This is the front half of a toy drone's tilting camera head, which turns between cheeks 19.2 mm apart and takes knocks of 20 N on its face. From the middle of the tilt axis: the rear half meets it in the upright plane through the axis, 18.6 mm wide and 20 mm high, with 1.8 mm long pegs at 5.6 right, 5.6 up and down, and 7.4 left, 4.7 up and down, 1.26 mm thick at the upper right and lower left and 1 mm at the other two; the axle, in one piece with the toothed tilt sector, lies in that plane, 3.8 mm square in the left wall and 3.6 mm round in the right; a pinion needs a gap in the bottom edge from 2.8 to 5.8 left, 2.7 deep. It holds an 8 × 8 × 5.4 mm camera with its face 8.3 ahead, a 10.6 mm window, its crown 1.2 mm ahead of its back rim, that nothing flat may touch, and a trim ring of 15.9 by 13.8 mm, 1.1 thick (200,000 a year).

Everything enters along the lens's axis, from the front or the back, so I mould it in ABS, drawn that way and parted at the joint. Walls are 1.1 mm, and the faceted sides taper forward for draft.

A round bezel, 18.1 mm wide, ends 11 mm ahead of the axis. The window's seat is 1.5 mm deep, so its crown lies 0.3 mm behind the bezel. A groove round it takes the trim ring. Small pockets behind both clear their gate marks, and a stepped hood narrows toward the camera, which sits in a pocket with 0.05 mm a side.

Half notches in the side walls fit the axle. A 20 N knock presses them straight onto it: 20 / (1.1 × 7.4) = 2.5 MPa, with no load on the glue.

Of the four peg holes, one locates and the opposite one is a slot that only stops rotation, so small errors in their spacing don't jam the halves.

The model, in FreeCAD:

```python
"""Head front."""

import math
import FreeCAD as App
import Part
from FreeCAD import Vector

FLAT = 1.2
DRAFT = 0.75
PLAY = 0.2
HEAD_X, HEAD_Z, HEAD_FLAT, HEAD_SIDE, HEAD_WALL = 9.3, 10, 6.1, 6.2, 1.1
HEAD_FRONT = -8.2
BEZEL_FRONT = -11
BEZEL_R = 9.05
HEAD_FLOOR = -8.5
BRIGHT_R, BRIGHT_W, BRIGHT_T, LENS_R, LENS_DEEP = 7.95, 1.05, 1, 5.3, 1.5
HOOD_STEP = 0.1  # behind the window
BRIGHT_GATE, LENS_GATE = (0, BRIGHT_W / 2 - BRIGHT_R), (0, 0.55 - LENS_R)  # on their backs
CAMERA_SIDE, CAMERA_L, CAMERA_Y = 8, 5.4, -8.3
TRUNNION_D = 3.6
SQUARE = 3.8
PEGS, PEG_D, PEG_L = [(-5.6, 5.6), (-5.6, -5.6), (7.4, 4.7), (7.4, -4.7)], 1.3, 1.8
GEAR_X = 3.3
GEAR_W = 2


def tan(angle):
    return math.tan(math.radians(angle))


def rib(x0, x1, z0, z1, y0, y1, draft=DRAFT):
    """A block with these sides at y0, that narrows toward y1."""
    (ya, a), (yb, b) = sorted([(y0, 0), (y1, abs(y1 - y0) * tan(draft))])
    return Part.makeWedge(x0 + a, ya, z0 + a, z0 + b, x0 + b, x1 - a, yb, z1 - a, z1 - b, x1 - b)


def head_section(y, wall):
    """The faceted outline; it shrinks away from the seam, which gives the draft."""
    x, z = HEAD_X - wall - abs(y) * tan(1), HEAD_Z - wall - abs(y) * tan(4.5)
    flat, side = HEAD_FLAT - 0.4 * wall - abs(y) * tan(1), HEAD_SIDE - 0.4 * wall - abs(y) * tan(4.5)
    half = [(flat, -z), (x, -side), (x, side), (flat, z)]
    points = [Vector(u, y, v) for u, v in half] + [Vector(-u, y, v) for u, v in half[::-1]]
    return Part.makePolygon(points + points[:1])


def along_lens(x, z, y0, y1, d, draft=DRAFT):
    """A round post, d across at y0, that narrows toward y1."""
    h = abs(y1 - y0)
    post = Part.makeCone(d / 2, d / 2 - h * tan(draft), h) if draft else Part.makeCylinder(d / 2, h)
    turn = App.Rotation(Vector(0.6, 0, -0.8), Vector(), Vector(0, y1 - y0, 0), "ZXY")
    post.Placement = App.Placement(Vector(x, y0, z), turn)
    return post


def turned(points):
    """This outline, revolved about the axis of the lens."""
    outline = [Vector(x, y, 0) for x, y in points]
    face = Part.Face(Part.makePolygon(outline + outline[:1]))
    return face.revolve(Vector(0, 0, 0), Vector(0, 1, 0), 360)


def head_front_body(wall):
    body = Part.makeLoft([head_section(y, wall) for y in (0, HEAD_FRONT - 0.5)], True, True)
    body = body.fuse(along_lens(0, 0, HEAD_FRONT, BEZEL_FRONT - 1, 2 * (BEZEL_R - wall) + 0.2, 0))
    r, front = BEZEL_R - wall, HEAD_FLOOR if wall else BEZEL_FRONT
    return body.common(turned([
        (0, front), (r - 0.35, front), (r - 0.05, front + 0.3), (r, HEAD_FRONT + 0.4 * wall),
        (r + 3.6, HEAD_FRONT + 0.4 * wall + 3.4), (r + 3.6, 2), (0, 2)]))


def trunnion_notch():
    """Takes the round end of the tilt sector's axle."""
    return Part.makeCylinder(TRUNNION_D / 2 + 0.03, 4, Vector(2 - HEAD_X, 0, 0), Vector(-1, 0, 0))


def key_notch():
    """Takes the square of the tilt sector."""
    half = SQUARE / 2 + 0.02
    return Part.makeBox(3, 2 * half, 2 * half, Vector(HEAD_X - 2, -half, -half))


def gear_slot():
    """For the tilt sector. The pinion clears both its ends when the head is on a stop, and its side keeps the pinion on its shaft."""
    x0, x1 = GEAR_X - 0.5, GEAR_X + GEAR_W + 0.5
    return rib(x0, x1, -12, 7.7, -2.7, 12, -0.55)


def pinion_notch():
    """The end of the gear slot, in the front half."""
    return gear_slot().common(Part.makeBox(180, 180, 15 - HEAD_Z, Vector(-90, -90, -12)))


side = CAMERA_SIDE / 2 + 0.05
room = head_front_body(HEAD_WALL)
room = room.cut([along_lens(x, z, 0, BEZEL_FRONT, PEG_D + 2, -DRAFT) for x, z in PEGS])
room = room.cut([rib(side, x, z - 0.6, z + 0.6, CAMERA_Y + CAMERA_L - 0.8, BEZEL_FRONT, -DRAFT) for x, z in PEGS if x > 0])
room = room.cut(rib(-side - FLAT, side + FLAT, -side - FLAT, side + FLAT, CAMERA_Y + CAMERA_L - 0.8, BEZEL_FRONT, -DRAFT))
room = room.fuse(rib(-side, side, -side, side, CAMERA_Y, -1, -0.55)).removeSplitter()  # pocket of the camera module

front = head_front_body(0).cut(room)

# lens seat and the stepped hood behind it
seat = BEZEL_FRONT + LENS_DEEP
front = front.cut(turned([
    (0, BEZEL_FRONT), (LENS_R + 0.45, BEZEL_FRONT), (LENS_R + 0.05, BEZEL_FRONT + 0.4), (LENS_R + 0.05, seat),
    (4, seat), (3.7, seat + HOOD_STEP), (3, seat + HOOD_STEP),
    (2.3, seat + 2 * HOOD_STEP), (2.3, CAMERA_Y + 1), (0, CAMERA_Y + 1)]))
r0, r1 = BRIGHT_R - BRIGHT_W - 0.05, BRIGHT_R + 0.05
front = front.cut(turned([
    (r0, BEZEL_FRONT), (r1, BEZEL_FRONT), (r1, BEZEL_FRONT + BRIGHT_T), (r0, BEZEL_FRONT + BRIGHT_T)]))

# the first peg locates, and the opposite one clocks in a slot
round_hole, slot = PEGS[0], PEGS[-1]
holes = [along_lens(x, z, 1, 1 - PEG_L - 2.5, PEG_D, 0) for x, z in PEGS[:-1]]
center = Vector(slot[0], 1, slot[1])
along = Vector(slot[0] - round_hole[0], 0, slot[1] - round_hole[1]).normalize()
across = along.cross(Vector(0, 1, 0)) * (PEG_D / 2)
a, b = center - along * PLAY, center + along * PLAY
outline = Part.Wire([
    Part.LineSegment(a - across, b - across).toShape(),
    Part.Arc(b - across, b + along * (PEG_D / 2), b + across).toShape(),
    Part.LineSegment(b + across, a + across).toShape(),
    Part.Arc(a + across, a - along * (PEG_D / 2), a - across).toShape(),
])
holes.append(Part.Face(outline).extrude(Vector(0, -PEG_L - 2.5, 0)))
front = front.cut(holes)

for gate, deep in ((BRIGHT_GATE, BRIGHT_T), (LENS_GATE, LENS_DEEP)):  # pockets for the vestiges of the gates
    front = front.cut(along_lens(*gate, BEZEL_FRONT + deep, BEZEL_FRONT + deep + 0.5, BRIGHT_W + 0.06, 0))
front = front.cut([key_notch(), trunnion_notch(), pinion_notch()])

result = front.removeSplitter()
Part.show(result)
```
